Two gears in mesh draw diesel from a vehicle's tank and must move at least 2,500 mm³ a turn against 9 bar. They run in pockets 25.58 mm across and 15 mm deep, with centres 22.5 mm apart, on fixed journals 11.96 mm across that rise 11.3 mm from the pocket floors; a flat plate closes the pockets. One gear is driven by an 8 mm hexagon rod, which comes through the plate and reaches 3.5 mm into the pocket. The torque is about 0.5 N·m, and 200,000 gears are needed a year.

I make both gears from one design, so there is one die; in the idler the hexagon hole simply stays empty. Pressed and sintered steel gives straight teeth without cutting, which pays at 200,000 a year. Tips, bore and both faces are ground, since leakage depends on them.

Fifteen teeth of module 1.5 give the 22.5 mm centre distance and a 25.5 mm tip circle, 0.04 mm from the pocket wall. At 14.97 mm wide the pair moves about 2π × 1.5² × 15 × 14.97 = 3,170 mm³ a turn, with 0.03 mm of end play. The teeth are thinned for 0.1 mm of backlash.

A 12 mm bore runs on the journal and stops at a 3.5 mm web. The web holds the hexagon hole, 8.2 mm across flats, so the rod can drive without pulling the gear off its journal. Between bore and tooth roots 3.4 mm of wall remain.

CAD program (FreeCAD, mm):

```python
"""Gear."""

import math
import FreeCAD as App
import Part
from FreeCAD import Vector


def polar(angle, r, t=0):
    """The point r out along a direction and t to the left of it."""
    a = math.radians(angle)
    return Vector(r * math.cos(a) - t * math.sin(a), r * math.sin(a) + t * math.cos(a), 0)


MODULE = 1.5
TEETH = 15
GEAR_W = 15
BACKLASH = 0.1
JOURNAL_D = 12
WEB_T = 3.5
GEAR_GAP = MODULE * TEETH
GEAR_D = MODULE * (TEETH + 2)
GEAR_FLOAT = 0.03
COUPLING_HEX = 8
COUPLING_PLAY = 0.2


def gear_teeth(outer):
    pitch_r, pressure = GEAR_GAP / 2, math.radians(20)
    base, tip, root = pitch_r * math.cos(pressure), outer / 2, pitch_r - 1.25 * MODULE

    def half_tooth(r):
        roll = math.acos(base / r)
        return math.degrees((math.pi * MODULE - BACKLASH) / (4 * pitch_r) + math.tan(pressure) - pressure - math.tan(roll) + roll)

    def spline(points):
        curve = Part.BSplineCurve()
        curve.interpolate(points)
        return curve.toShape()

    radii = [base + (tip - base) * f for f in (0, 0.1, 0.3, 0.6, 1)]
    step, foot = 360 / TEETH, half_tooth(base)
    teeth = []
    for k in range(TEETH):
        a = k * step
        rise, fall = ([polar(a + side * half_tooth(r), r) for r in radii] for side in (-1, 1))
        teeth += [
            spline(rise),
            Part.Arc(rise[-1], polar(a, tip), fall[-1]).toShape(),
            spline(fall[::-1]),
            Part.Arc(fall[0], polar(a + step / 2, root), polar(a + step - foot, base)).toShape(),
        ]
    return Part.Face(Part.Wire(teeth))


journal = Part.makeCylinder(JOURNAL_D / 2, GEAR_W - WEB_T, Vector(0, 0, WEB_T))
coupling_r = (COUPLING_HEX + COUPLING_PLAY) / math.cos(math.pi / 6) / 2
corners = [polar(60 * i, coupling_r) for i in range(6)]
coupling = Part.Face(Part.makePolygon(corners + corners[:1])).extrude(Vector(0, 0, WEB_T))

result = gear_teeth(GEAR_D).extrude(Vector(0, 0, GEAR_W - GEAR_FLOAT)).cut(journal).cut(coupling)
Part.show(result)
```
